The deck lies on the bench and holds a pipetting robot and its fixtures in fixed positions. Origin: the robot's column axis; sizes in mm.
- Pedestal, 250 square, at the origin: M6 threads in its walls at (±117.5, ±70), (±80, ±117.5), (±110, ±117.5), reached from below.
- Rack plate, 318 x 664, at (-393, 32): M5 at (±150, ±170), 6 mm dowels at (0, ±310).
- Beam post, foot 118 across, at (-349, -400): M5 at radius 50, -10 and 146 degrees.
- Capper post, foot 112 across, at (98, -197): six M5 at radius 43, from -74 degrees, every 40.
- Supply at (-186, 352): M4 at (±42.5, ±67).
- Control box: M4 at (-40, 365), (80, 365).
- Stop box, 68 square, at (-527, 403): M4 at radius 37, 45 and 225 degrees.
- Earth screw near the supply.

Keep within 800 x 1,000. About 40 kg stands on it. Fifty a year.

One plate fixes every position at once, which a screwed frame would not. I cut it by laser from 10 mm 6061 and drill the holes in a jig; at 50 a year that needs no other tooling.

The bench carries the weight, so thickness follows from the threads: 10 mm gives M5 two diameters of grip. The pedestal's twelve M6 screws come from below with countersunk heads, so the plate still lies flat.

The outline follows the fixtures. A lobe carries the beam post and a round one the capper post, and the corner between them stays open. The plate spans about 717 by 902 mm and weighs about 13.5 kg, against 17.5 kg for the full rectangle.

The rack plate's two dowel holes are reamed, since taught points depend on them. Anodising insulates, so the M4 earth thread at (-118, 402) needs a toothed washer.

The model, in FreeCAD:

```python
"""Deck."""

from math import cos, radians, sin, tan
import FreeCAD as App
import Part
from FreeCAD import Vector

UP = Vector(0, 0, 1)
CENTRE = (0, 0)


def polar(radius, angle, about=CENTRE):
    return about[0] + radius * cos(radians(angle)), about[1] + radius * sin(radians(angle))


def circle(diameter, count, first=0, about=CENTRE):
    return [polar(diameter / 2, first + 360 * k / count, about) for k in range(count)]


def grid(xs, ys):
    return [(x, y) for x in xs for y in ys]


def row(count, pitch, middle=0):
    return [middle + (k - (count - 1) / 2) * pitch for k in range(count)]


PITCH = {2.5: 0.45, 3: 0.5, 4: 0.7, 5: 0.8, 6: 1, 8: 1.25}
CLEARANCE = {2.5: 2.9, 3: 3.4, 4: 4.5, 5: 5.5, 6: 6.6, 8: 9}
SUNK_HEAD = 2.24  # ISO 10642: head over thread diameter
DECK_T = 10
DECK_CORNERS = [(-563, -305, 3), (-500, -305, 20), (-342, -508, 62), (-223, -318, 5), (-223, -137, 25), (-42, -137, 20),
                (58, -236, 0), (135, -170, 0), (135, 440, 10), (-563, 440, 10)]  # x, y, radius
BASE_SIDE = 250
PEDESTAL_WALL = 15
CHEEK_W = 60
WALL_MIDDLE, CHEEK_MIDDLE = (BASE_SIDE - PEDESTAL_WALL) / 2, (BASE_SIDE - CHEEK_W) / 2
SIDE_SCREWS, CHEEK_SCREWS = row(2, 140), row(2, 30)
PEDESTAL_SCREWS = grid(row(2, 2 * WALL_MIDDLE), SIDE_SCREWS) + grid([m + x for m in row(2, 2 * CHEEK_MIDDLE) for x in CHEEK_SCREWS], row(2, 2 * WALL_MIDDLE))
RACK_PLATE_AT = (-393, 32)
RACK_PLATE_SCREWS = grid(row(2, 300), row(2, 340))
RACK_PLATE_DOWELS = grid([0], row(2, 620))
GOLD_POST_AT = (-349, -400)
FLANGE_PCD = 100
FLANGE_SCREW_ANGLES = (-10, 146)
SIDE_FLANGE_AT = (98, -197)
SIDE_FLANGE_D = 112
SIDE_FLANGE_SCREWS = circle(86, 9, -74)[:6]
SUPPLY_AT = (-186, 352)
STAND_SPAN = 62
STAND_Y = row(2, 134)
STAND_FOOT_SCREWS = row(2, STAND_SPAN + 23)
EARTH_AT = (-118, 402)
BOX_AT = (20, 300)
BOX_FLOOR_SCREWS = grid(row(2, 120), [65])  # across, deep
STOP_BOX_AT = (-527, 403)
STOP_BOX_SCREWS = circle(74, 2, 45)


def outline(corners):
    """A polygon of (x, y, corner radius)."""
    points = [Vector(x, y, 0) for x, y, _ in corners]
    arcs = []  # start, middle and end of each corner
    for k, (_, _, radius) in enumerate(corners):
        corner = points[k]
        if radius == 0:
            arcs.append((corner, corner, corner))
            continue
        back = (points[k - 1] - corner).normalize()
        ahead = (points[(k + 1) % len(points)] - corner).normalize()
        half = back.getAngle(ahead) / 2
        inward = (back + ahead).normalize()
        reach = radius / tan(half)
        arcs.append((corner + back * reach, corner + inward * (radius / sin(half) - radius), corner + ahead * reach))
    edges = []
    for k, (start, middle, end) in enumerate(arcs):
        if corners[k][2] > 0:
            edges.append(Part.Arc(start, middle, end).toShape())
        edges.append(Part.LineSegment(end, arcs[(k + 1) % len(arcs)][0]).toShape())
    return Part.Face(Part.Wire(edges))


def at_z(z, spots=(CENTRE,), about=CENTRE):
    return [Vector(about[0] + x, about[1] + y, z) for x, y in spots]


def drilled(diameter, depth, spots, way):
    return [Part.makeCylinder(diameter / 2, depth, spot, way) for spot in spots]


def tapped(size, depth, spots, way):
    """A thread at its major diameter, and the tap drill's run-on of two pitches."""
    return drilled(size, depth, spots, way) + drilled(size - PITCH[size], depth + 2 * PITCH[size], spots, way)


def countersunk(size, depth, spots, way):
    rim = SUNK_HEAD * size / 2
    heads = [Part.makeCone(rim, size / 2, rim - size / 2, spot, way) for spot in spots]
    return drilled(CLEARANCE[size], depth, spots, way) + heads


FLANGE_SCREWS = [polar(FLANGE_PCD / 2, angle) for angle in FLANGE_SCREW_ANGLES]


def make_deck():
    deck = outline(DECK_CORNERS).extrude(UP * DECK_T)
    side_flange = Part.makeCylinder(SIDE_FLANGE_D / 2, DECK_T, Vector(*SIDE_FLANGE_AT, 0))
    deck = deck.fuse(side_flange).removeSplitter()
    deck = deck.cut(countersunk(6, DECK_T, at_z(0, PEDESTAL_SCREWS), UP))
    deck = deck.cut(tapped(5, DECK_T, at_z(0, RACK_PLATE_SCREWS, RACK_PLATE_AT) + at_z(0, FLANGE_SCREWS, GOLD_POST_AT) + at_z(0, SIDE_FLANGE_SCREWS, SIDE_FLANGE_AT), UP))
    deck = deck.cut(tapped(4, DECK_T, at_z(0, grid(STAND_FOOT_SCREWS, STAND_Y), SUPPLY_AT) + at_z(0, BOX_FLOOR_SCREWS, BOX_AT), UP))
    deck = deck.cut(tapped(4, DECK_T, at_z(0, [EARTH_AT]) + at_z(0, STOP_BOX_SCREWS, STOP_BOX_AT), UP))
    deck = deck.cut(drilled(6, DECK_T, at_z(0, RACK_PLATE_DOWELS, RACK_PLATE_AT), UP))  # reamed
    return deck.removeSplitter()


result = make_deck()
Part.show(result)
```
